This part holds the outer ring of a crossed roller bearing in its housing, inside a flat motor. Datums are the axis and the housing's end face.

- Bearing: 86 mm outside, in an H7 bore. Its end face lies 1.5 mm inside the housing's end face. The joint between its rings is at 77.5 mm diameter, and the inner ring turns.
- Housing end: iron, from 86 to 101.9 mm across, can be tapped. A keyway at 270° cuts into it from outside, to 49 mm radius.
- The windings' end caps begin at 111 mm diameter.
- A turning steel floor faces the housing: 9.5 mm away from 45 to 65 mm radius, rising to 6.5 mm at 40 mm radius. The flat part is forged and may stand 1.3 mm proud.
- Thrust and tilt try to lift the bearing ring with 2.9 kN. Hold it with at least three times that.
- 2,000 a year.

Three times 2.9 kN is 8.7 kN. Eight M3 screws at 0.9 N m give about 1.5 kN each, 12 kN in all.

They stand on a 94 mm circle, in the middle of the housing's wall, and start at 22.5° so that two of them straddle the keyway. A thread at 270° would come within 0.5 mm of it.

A nose 1.9 mm high enters the bore and presses only the bearing's outer ring. The ring is 1.5 mm down, so 0.4 mm stays open under the flange and the screws always clamp the bearing. The bore of 81 mm keeps clear of the turning inner ring.

The screws pull 5.5 mm outside the nose and twist the ring: 12 kN × 5.5 / 2π on a section of 6.6 x 5 mm at a hole, the nose left out, is about 380 MPa. Mild steel would yield, so it is turned from tempered 42CrMo4 tube. With button heads 1.65 mm high, 2.45 mm stays free between them and the turning floor, and 1.15 mm where the forging stands proud. Cap heads, 3 mm high, could touch it. The ring's own bore edge comes within 1.5 mm of the floor's rise.

The model, in FreeCAD:

```python
"""Outer clamp ring. Its nose enters the housing and presses the bearing's outer ring.

z = 0 is the face under the screw heads; the nose points to +z, and the housing's end face lies at z = 5.4.
"""

import FreeCAD as App
import Part
from FreeCAD import Vector
from math import cos, radians, sin

HEIGHT = 50
LEAD_IN = 0.5  # chamfer on seats, bores and spigots
SLIP = 0.04  # play all round between the nose and the housing's bore, taken off the nose
DRAW = 0.4  # gap that a clamp ring has left to draw
CLEARANCE = {2.5: 2.9, 3: 3.4, 4: 4.5}  # ISO 273 medium
BEARING_D = 86
BEARING_W = 8
BEARING_Z = 16
OUTER_SHOULDER_D = 81
BEARING_DEPTH = HEIGHT - BEARING_Z - BEARING_W
SUPPORT_DEPTH = 35.5  # end of the tube that carries stator and bearing
CLAMP_T = 5
OUTER_CLAMP_D = 101
OUTER_PCD = 94
OUTER_SCREWS = 8
OUTER_ANGLE = 22.5
OUTER_NOSE = SUPPORT_DEPTH - BEARING_DEPTH - BEARING_W + DRAW


def polar(r, angle, z=0):
    return Vector(r * cos(radians(angle)), r * sin(radians(angle)), z)


def bolt_circle(pcd, count, start=0, z=0):
    return [polar(pcd / 2, start + k * 360 / count, z) for k in range(count)]


r, nose, top = OUTER_CLAMP_D / 2, (BEARING_D - 2 * SLIP) / 2, CLAMP_T + OUTER_NOSE

ring = Part.makeCylinder(r, CLAMP_T)
ring = ring.fuse(Part.makeCylinder(nose, OUTER_NOSE, Vector(0, 0, CLAMP_T)))
ring = ring.cut(Part.makeCylinder(OUTER_SHOULDER_D / 2, top + 2, Vector(0, 0, -1))).removeSplitter()

# both rims of the face under the screw heads, and the outer rim of the nose
circles = [e for e in ring.Edges if isinstance(e.Curve, Part.Circle)]
rims = [
    e
    for e in circles
    if abs(e.CenterOfMass.z) < 1e-4
    or (abs(e.CenterOfMass.z - top) < 1e-4 and abs(e.Curve.Radius - nose) < 1e-4)
]
ring = ring.makeChamfer(LEAD_IN, rims)

holes = [
    Part.makeCylinder(CLEARANCE[3] / 2, CLAMP_T + 2, p)
    for p in bolt_circle(OUTER_PCD, OUTER_SCREWS, OUTER_ANGLE, -1)
]
ring = ring.cut(holes)

result = ring
Part.show(result)
```
